- Needed: 60,000 a year, one for each small indoor drone.
- Job: radiate and receive for a 2.4 GHz radio across a 30 m hall. The radio board can be matched to the length chosen.
- Datum: the board's upper face, on the axis of the aerial's hole.
- Board: 1.0 mm thick, plated hole 1.2 mm, soldered from above.
- Under the board, two sockets leave a gap of 2.6 mm, centred on the hole, down to 3.3 below the datum.
- A plastic tray wall stands 1.9 mm outward of the axis and ends 6.7 below the datum. A clip just outside it ends 7.5 below. Below both, the space outward and down is free.
- Inward, below the tray, lie the battery and motor leads; keep away from them.
- It is fitted from below after the board is screwed down, and must hold its shape in crashes.

A plain wire does this job with one solder joint. It is 1 mm tinned copper: stiff enough to stand by itself, easy to solder, and an easy fit in the 1.2 mm hole.

- It drops straight for 9 mm, past the sockets and 2.3 mm beyond the tray wall's lower edge, before it turns.
- One bend of 31° at 2 mm radius then leads it outward, away from the battery and leads. A single bend in one plane needs one stroke of the bending tool.
- The last 12.7 mm is straight, so the end lies 20.9 mm below the datum and 6.8 mm outward.

The wire is 22.8 mm long along its middle. A quarter wave at 2.44 GHz is 31 mm, so the board's matching has to make up the difference. Range across the hall is still to be tested.

The model, in FreeCAD:

```python
"""Aerial. From the board's upper face downward."""

import math

import FreeCAD as App
import Part
from FreeCAD import Vector

AERIAL_D = 1
AERIAL_DROP = 9
AERIAL_LEG = 12.7
AERIAL_LEAN = 31
AERIAL_BEND = 2

lean = math.radians(AERIAL_LEAN)
centre = Vector(AERIAL_BEND, 0, -AERIAL_DROP)
axis = Vector(0, -1, 0)

section = Part.Face(Part.Wire(Part.makeCircle(AERIAL_D / 2)))
drop = section.extrude(Vector(0, 0, -AERIAL_DROP))

bend_start = section.translated(Vector(0, 0, -AERIAL_DROP))
bend = bend_start.revolve(centre, axis, AERIAL_LEAN)

bend_end = bend_start.rotated(centre, axis, AERIAL_LEAN)
leg = bend_end.extrude(Vector(math.sin(lean), 0, -math.cos(lean)) * AERIAL_LEG)

result = drop.multiFuse([bend, leg]).removeSplitter()
Part.show(result)
```
